This part joins an X-ray tube to the lower end of a C-shaped arm. The arm swings to any attitude, and the tube's focus must stay on the beam's axis.

Datum: on the arm's end face, midway across it and 45 in from its outer edge; x outward from the C's centre, y across.
- Arm end: x −55 to 45, y ±90, with open side grooves to be closed. Four M8 threads at (31, ±72) and (−36, ±54); two 6 mm dowels at (−23, ±58).
- Tube: axis along y at x −215.6. Its two mounts take M8 screws at x −215.6 ±28, y ±75, on a face parallel to the arm's end.
- Two 48 mm cable sockets at y ±28, on the tube's axis line, must be reached through the part.
- A cable cover takes two 3.5 mm screws at (−85.6, ±70).
- Load: 48 kg with the tube's mounts and covers, centred at x −290 and about 140 from the arm's face.
- 60 a year.

A flat plate does the whole job, since both mounting faces are parallel. It is aluminium 6061-T6, laser-cut and drilled, 20 thick, 309 long and 180 wide.

The load lies about 270 from the arm's inner edge: 48 x 9.81 x 0.27 = 127 N m. On a section of 180 x 20 that is 11 MPa, and beside the cable window, where 64 of the width is left, it stays under 20 MPa. The thickness therefore serves stiffness, because any tilt here moves the focus.

The full 180 width covers the arm's side grooves. A window of 60 x 116 with R20 corners lies between the tube's screws. The two sockets span 104, so their plugs pass with room for the ring nuts.

The arm's screws have clearance holes and cannot locate the plate. The two dowel holes do that, and they are reamed through plate and arm bolted together, so each plate stays with its own arm. The tube's screws have 9 mm holes too, so the tube can shift 0.5 each way on the plate. Its focus is brought onto the beam's axis before they are tightened, with shims under the mounts to set its height.

The model, in CadQuery:

```python
"""Tube plate. Carries the frontal tube on the C's end."""

import math
import cadquery as cq

CLEARANCE = {3: 3.4, 3.5: 3.9, 4: 4.5, 5: 5.5, 6: 6.6, 8: 9, 10: 11, 12: 13.5}
PLATE = 20
DOWEL_D = 6
ARC_HALF = 90
ARC_BACK = 45
TUBE_AXIS = 780
TUBE_FOOT = 135
SADDLE_AT = 75
PLUG_WINDOW = 116
FRONTAL_RADIUS = 980

END_HOLES = [(31, -72), (31, 72), (-36, -54), (-36, 54)]
END_DOWELS = [(-23, -58), (-23, 58)]
PLATE_TUBE = math.sqrt(TUBE_AXIS ** 2 - (TUBE_FOOT + PLATE) ** 2) - FRONTAL_RADIUS  # where the tube's axis stands over its plate
FOOT_HOLES = [(PLATE_TUBE + x, y) for x in (-28, 28) for y in (-SADDLE_AT, SADDLE_AT)]
DUCT_HOLES = [(PLATE_TUBE + 130, y) for y in (-70, 70)]

# passes both 75 kV plugs and their ring nuts
window = (
    cq.Workplane("XY", origin=(PLATE_TUBE, 0, 0))
    .box(60, PLUG_WINDOW, PLATE, centered=(True, True, False))
    .edges("|Z")
    .fillet(20)
)

plate = (
    cq.Workplane("XY", origin=(PLATE_TUBE - 48, 0, 0))
    .box(ARC_BACK - (PLATE_TUBE - 48), 2 * ARC_HALF, PLATE, centered=(False, True, False))
    .edges("|Z")
    .fillet(5)
    .cut(window)
    .faces(">Z")
    .workplane(origin=(0, 0, PLATE))
    .pushPoints(FOOT_HOLES + END_HOLES)
    .hole(CLEARANCE[8])
    .pushPoints(DUCT_HOLES)
    .hole(CLEARANCE[3.5])
    .pushPoints(END_DOWELS)
    .hole(DOWEL_D)
)

result = plate
```
